Design the ring that holds a motor's front bearing in its steel seat. Depths are measured rearward from the motor's mounting face.

- The bearing's rear face lies at 30 mm. Its outer ring has a flat face between 76.5 and 88 mm diameter; inside that sits the bearing's seal.
- The seat has an M92 x 1.5 female thread from 31.5 to 37.5 mm, with a plain relief ahead of it.
- The shaft pushes rearward with up to 980 N, and this part takes all of it.
- A shaft collar of 49 mm turns inside. A rotating plate of 93 mm starts at 39 mm.
- It is tightened from behind, before the rotor goes in, and must not work loose at up to 100 °C.
- Yearly need: 12,000.

The ring must reach the bearing, fill the thread and stop short of the rotating plate. It runs from 30 to 37.5 mm, which leaves 1.5 mm to the plate.

A nose 89 mm in diameter and 1.5 mm long presses on the outer ring. The bore is 77 mm, so the ring stays off the seal. The contact area is π(44² - 38.5²) = 1,430 mm², and 980 N gives only 0.7 MPa. Mild steel is ample and grows with the steel seat, so the clamping does not slacken with heat.

The part is turned in one piece with its thread, which starts with a 1 mm chamfer. The 1.5 mm behind it is too little for a raised hexagon, so four blind holes, 3.5 mm wide and 3 mm deep on an 84 mm circle, take a pin spanner. Thread-locking compound secures it.

CAD program (build123d, mm):

```python
"""Clamp ring."""

import math
from build123d import *

QUARTERS = (0, 90, 180, 270)
FRONT_BEARING, FRONT_BEARING_AT = (40, 90, 23), 7  # 6308
SLEEVE_END = 37.5
CLAMP_M = 92
CLAMP_RELIEF = 2.5
CLAMP_BORE = 77
CLAMP_HOLES = (84, 3.5, 3)
TOP = (Align.CENTER, Align.CENTER, Align.MAX)


def polar(radius, angle):
    return radius * math.cos(math.radians(angle)), radius * math.sin(math.radians(angle))


def circle_of(pcd, angles, start=0):
    return [polar(pcd / 2, start + a) for a in angles]


def section(points):
    """Half a section through the Z axis, from (radius, z) corners."""
    with BuildSketch(Plane.XZ) as half:
        with BuildLine():
            Polyline(*points, close=True)
        make_face()
    return half.sketch


CLAMP_AT = FRONT_BEARING_AT + FRONT_BEARING[2]
RELIEF_AT = CLAMP_AT - 1
CLAMP_THREAD_AT = RELIEF_AT + CLAMP_RELIEF
CLAMP_OUTSIDE = [(FRONT_BEARING[1] / 2 - 0.5, CLAMP_AT), (FRONT_BEARING[1] / 2 - 0.5, CLAMP_THREAD_AT), (CLAMP_M / 2 - 1, CLAMP_THREAD_AT), (CLAMP_M / 2, CLAMP_THREAD_AT + 1), (CLAMP_M / 2, SLEEVE_END)]
SPANNER_HOLES = circle_of(CLAMP_HOLES[0], QUARTERS)

with BuildPart() as clamp:
    revolve(section([*CLAMP_OUTSIDE, (CLAMP_BORE / 2, SLEEVE_END), (CLAMP_BORE / 2, CLAMP_AT)]), Axis.Z)
    with Locations(*[(x, y, SLEEVE_END) for x, y in SPANNER_HOLES]):
        Cylinder(CLAMP_HOLES[1] / 2, CLAMP_HOLES[2], align=TOP, mode=Mode.SUBTRACT)

result = clamp.part
```
